Middle section of a tiny steering servo, 15.2 × 8 mm in outline. Origin: outline's centre, at the servo's base.

- Fill z 1.3 to 13.8 between two covers. Screws: M1.2 below at (6.6, −3), (−6.6, 3); M1 above at (6.75, 3.15), (−6.75, −3.15).
- Centre the upper cover's cavity: 6.4 wide, round ends about x −3.6 and 3.85.
- Motor: x 3.76, 6 × 10, top z 12.6; nose 2.19; pinion to z 14.25.
- Potentiometer: x −3.6, 6 × 2.2, squared front, top z 12.1.
- Board: 13.5 × 6.3, z 1.7 to 2.5; the two corners beside the M1.2 screws cut off by 1.94 × 1.94, then all corners rounded 1.1.
- Bush: x −3.6, 2.02 across, flange 2.3 × 0.3, top z 13.55.
- Gear pins: 0.8 at x 0.4, foot z 12.75; 0.6 at x 4, collar on z 14.95.
- Wheels about x 0.4: radius 2.89 from z 13.7, 2.98 from z 15.85.
- Stop the output's 1 mm lug (radius 2.15, down to z 16.25) at ±100° from −x, 65 N.
- Back: two M1.6 screws, 6 apart vertically.
- Light, lasting black; 10,000 yearly.

The body must be light, black and accurate between gear centres. I mill it from 6061-T6 bar and anodise it.

From below come the board's bay, the potentiometer's well and a 6.05 mm motor bore, which leaves 0.97 mm of wall front and back. The bay ends in a ledge at z 2.5 that sets the board's height. The well is round behind and squarer in front, so the potentiometer cannot turn.

Two lands rise from the deck, 0.02 mm inside the cover's cavity all round, and centre it. The tall one has a 1.2 mm wide arc for the lug; its ends stop the shaft at 100° each way. The low one bridges the motor pinion with 0.55 mm of metal, 0.15 mm above the pinion, and holds the 0.6 mm pin.

The 0.8 mm pin's hole is 0.01 mm under size for a press fit. The M1.6 threads enter between the two wells, where the metal is thickest. A shallow groove runs down the right side.

CAD program (CadQuery, mm):

```python
"""Body."""

import math
import cadquery as cq

WIDTH, THICK, CORNER_R = 15.2, 8, 0.5
BASE_SEAM = 1.3  # seam between base cover and body
DECK = 13.8  # seam between body and gear cover
LEAD_IN = 0.15
FLUTE_D = 2.5
FLUTE_DEEP = 0.35
FLUTE_Y = 2.05
FLUTE_TO = 13.2
FLUTE_AT = (WIDTH / 2 + FLUTE_D / 2 - FLUTE_DEEP, FLUTE_Y)
SCREW_D = 1.2
SCREW_PITCH = 0.25
SCREW_INSET = 1
SCREWS = [(side * (WIDTH / 2 - SCREW_INSET), -side * (THICK / 2 - SCREW_INSET)) for side in (1, -1)]
SCREW_TAP_DEEP, SCREW_DRILL_DEEP = 3, 3.8
COVER_SCREW_D = 1
COVER_SCREW_INSET = 0.85
COVER_SCREWS = [(side * (WIDTH / 2 - COVER_SCREW_INSET), side * (THICK / 2 - COVER_SCREW_INSET)) for side in (1, -1)]
COVER_TAP_DEEP, COVER_DRILL_DEEP = 2.5, 3.2
MOUNT_D, MOUNT_PITCH, MOUNT_TAP_DEEP, MOUNT_DRILL_DEEP = 1.6, 0.35, 2, 2.95
MOUNT_HEIGHTS = (4.5, 10.5)


class Teeth:
    def __init__(self, module, count):
        self.module, self.count = module, count


MOTOR_PINION, WHEEL_1 = Teeth(0.12, 9), Teeth(0.12, 47)
PINION_2, WHEEL_3 = Teeth(0.16, 9), Teeth(0.16, 36)
PINION_3, OUTPUT_WHEEL = Teeth(0.2, 10), Teeth(0.2, 30)
OUTPUT_X = -3.6
MIDDLE_X = OUTPUT_X + PINION_3.module * (PINION_3.count + OUTPUT_WHEEL.count) / 2
STUB_X = MIDDLE_X + PINION_2.module * (PINION_2.count + WHEEL_3.count) / 2
MOTOR_X = MIDDLE_X + MOTOR_PINION.module * (MOTOR_PINION.count + WHEEL_1.count) / 2
MOUNT_X = (OUTPUT_X + MOTOR_X) / 2
PRESS = 0.01
CLOSE = 0.01
END_PLAY = 0.05
BORE_CHAMFER = 0.08
GEAR_FLOOR, BRIDGE_UNDER, BRIDGE_TOP = 13.55, 14.4, 14.95  # gear 1 lies in a well of the deck; a bridge over the motor pinion carries the stub pin
PIN_D = 0.8
PIN_SEAT_DEEP = 1
STUB_D = 0.6
STUB_COLLAR_T = 0.15
GEAR_2_Z = BRIDGE_TOP + STUB_COLLAR_T + END_PLAY
CHAMBER_R = 3.2
CHAMBER_END = 3.85
LOCATE = 0.02
STOP_LAND_TOP, LAND_GAP = 16.9, 1.6  # the lands end so far from the middle pin
WHEEL_1_ROOM, WHEEL_3_ROOM = 2.98, 3.08
STOP_ANGLE = 100
LUG_D = 1
LUG_R = 2.15
ARC_WIDE, ARC_FLOOR = 1.2, 16.05
ARC_ANGLE = STOP_ANGLE - math.degrees((ARC_WIDE - LUG_D) / 2 / LUG_R)
BUSH_D = 2
BUSH_FLANGE_T = 0.3
BUSH_RECESS_D = 2.4
MOTOR_Z = 12.6
MOTOR_BORE = 6.05
MOTOR_BORE_R = 0.5
MOTOR_NOSE_D = 2.2
PINION_ROOM_D, NOSE_SEAT_TOP = 2.1, 13.9
POT_D = 6
POT_TOP = 12.1
POT_CORNER_R = 1.7
POT_PLAY = 0.07
WALL, BAY_CUT, BAY_R = 0.75, 2, 1.1  # the board's bay; two of its corners are cut off beside the screws
BOARD_Z = 1.7
BOARD_T = 0.8


def polar(radius, degrees):
    return radius * math.cos(math.radians(degrees)), radius * math.sin(math.radians(degrees))


def cylinder(diameter, height, at=(0, 0, 0)):
    return cq.Workplane("XY", origin=at).circle(diameter / 2).extrude(height)


def bay_outline():
    """The board's bay."""
    x, y = WIDTH / 2 - WALL, THICK / 2 - WALL
    cut = BAY_CUT
    points = [(-x, -y), (x - cut, -y), (x, cut - y), (x, y), (cut - x, y), (-x, y - cut), (-x, -y)]
    return cq.Sketch().polygon(points).vertices().fillet(BAY_R)


def pot_outline(grow=0.0):
    """Round at the back and squarer in front, so that the potentiometer cannot turn in its well."""
    r = POT_D / 2 + grow
    flat = r - (POT_CORNER_R + grow)
    return (
        cq.Workplane("XY", origin=(OUTPUT_X, 0, 0))
        .moveTo(r, 0)
        .threePointArc((0, r), (-r, 0))
        .lineTo(-r, -flat)
        .tangentArcPoint((-flat, -r), relative=False)
        .lineTo(flat, -r)
        .tangentArcPoint((r, -flat), relative=False)
        .close()
    )


def stop_arc():
    """The arc in which the output gear's lug runs."""
    inner, outer = LUG_R - ARC_WIDE / 2, LUG_R + ARC_WIDE / 2
    start, end = 180 - ARC_ANGLE, 180 + ARC_ANGLE
    return (
        cq.Workplane("XY", origin=(OUTPUT_X, 0, ARC_FLOOR))
        .moveTo(*polar(outer, start))
        .threePointArc(polar(outer, 180), polar(outer, end))
        .tangentArcPoint(polar(inner, end), relative=False)
        .threePointArc(polar(inner, 180), polar(inner, start))
        .tangentArcPoint(polar(outer, start), relative=False)
        .close()
    )


def drilled(diameter, depth, thread=None, thread_deep=0, lead=0.0):
    """A blind hole from the origin along -Z, as deep as the drill's 118 degree point; a thread or a lead-in widens its mouth."""
    r = diameter / 2
    mouth = [(thread / 2, 0), (thread / 2, -thread_deep), (r, -thread_deep)] if thread else [(r + lead, 0), (r, -lead)]
    return (
        cq.Workplane("XZ")
        .polyline([(0, 0), *mouth, (r, r / math.tan(math.radians(59)) - depth), (0, -depth)])
        .close()
        .revolve(360, (0, 0), (0, 1))
    )


def motor_bore():
    return (
        cylinder(MOTOR_BORE, MOTOR_Z)
        .edges(">Z")
        .fillet(MOTOR_BORE_R)
        .union(cylinder(MOTOR_NOSE_D, NOSE_SEAT_TOP))
        .union(cylinder(PINION_ROOM_D, BRIDGE_UNDER))
    )


body = (
    cq.Workplane("XY", origin=(0, 0, BASE_SEAM))
    .rect(WIDTH, THICK)
    .extrude(DECK - BASE_SEAM)
    .edges("|Z")
    .fillet(CORNER_R)
)

# Lands: they centre the gear cover; the tall one carries the end stops, the low one bridges the motor pinion
land_wide = 2 * (CHAMBER_R - LOCATE)
lands = (
    cq.Workplane("XY", origin=((OUTPUT_X + CHAMBER_END) / 2, 0, DECK))
    .slot2D(CHAMBER_END - OUTPUT_X + land_wide, land_wide)
    .extrude(STOP_LAND_TOP - DECK)
    .cut(
        cq.Workplane("XY", origin=(MIDDLE_X, 0, BRIDGE_TOP))
        .box(WIDTH, THICK, STOP_LAND_TOP, centered=(False, True, False))
    )
    .cut(
        cq.Workplane("XY", origin=(MIDDLE_X, 0, DECK))
        .box(2 * LAND_GAP, THICK, STOP_LAND_TOP, centered=(True, True, False))
    )
)
body = (
    body.union(lands)
    .edges()
    .filter(
        lambda e: min(abs(e.Center().z - z) for z in (STOP_LAND_TOP, BRIDGE_TOP)) < 0.01
        and abs(e.Center().x - MIDDLE_X) > LAND_GAP + 0.01
    )
    .chamfer(LEAD_IN)
)
for radius, z in ((WHEEL_1_ROOM, GEAR_FLOOR), (WHEEL_3_ROOM, GEAR_2_Z)):
    body = body.cut(cylinder(2 * radius, STOP_LAND_TOP, (MIDDLE_X, 0, z)))
body = body.cut(stop_arc().extrude(STOP_LAND_TOP))

# From the base: the board's bay, the potentiometer's well and the motor's bore
body = body.cut(cq.Workplane("XY").placeSketch(bay_outline()).extrude(BOARD_Z + BOARD_T))
body = body.newObject(body.faces("<Z").val().innerWires()[0].Edges()).chamfer(BORE_CHAMFER)
body = body.cut(pot_outline(POT_PLAY).extrude(POT_TOP))
body = body.cut(motor_bore().translate((MOTOR_X, 0, 0)))

# Seats of the bush and the two gear pins
body = body.cut(cylinder(BUSH_RECESS_D, STOP_LAND_TOP, (OUTPUT_X, 0, GEAR_FLOOR - BUSH_FLANGE_T)))
body = body.cut(cylinder(BUSH_D, STOP_LAND_TOP, (OUTPUT_X, 0, 0)))
body = body.cut(drilled(PIN_D - PRESS, PIN_SEAT_DEEP, lead=END_PLAY).translate((MIDDLE_X, 0, GEAR_FLOOR)))
body = body.cut(drilled(STUB_D + CLOSE, BRIDGE_TOP - NOSE_SEAT_TOP, lead=END_PLAY).translate((STUB_X, 0, BRIDGE_TOP)))

screw_hole = drilled(SCREW_D - SCREW_PITCH, SCREW_DRILL_DEEP, SCREW_D, SCREW_TAP_DEEP).rotate((0, 0, 0), (1, 0, 0), 180)
for x, y in SCREWS:
    body = body.cut(screw_hole.translate((x, y, BASE_SEAM)))
cover_screw_hole = drilled(COVER_SCREW_D - SCREW_PITCH, COVER_DRILL_DEEP, COVER_SCREW_D, COVER_TAP_DEEP)
for x, y in COVER_SCREWS:
    body = body.cut(cover_screw_hole.translate((x, y, DECK)))
body = body.cut(cylinder(FLUTE_D, FLUTE_TO, (*FLUTE_AT, 0)))
mount_hole = drilled(MOUNT_D - MOUNT_PITCH, MOUNT_DRILL_DEEP, MOUNT_D, MOUNT_TAP_DEEP).rotate((0, 0, 0), (1, 0, 0), -90)
for z in MOUNT_HEIGHTS:
    body = body.cut(mount_hole.translate((MOUNT_X, THICK / 2, z)))

result = body
```
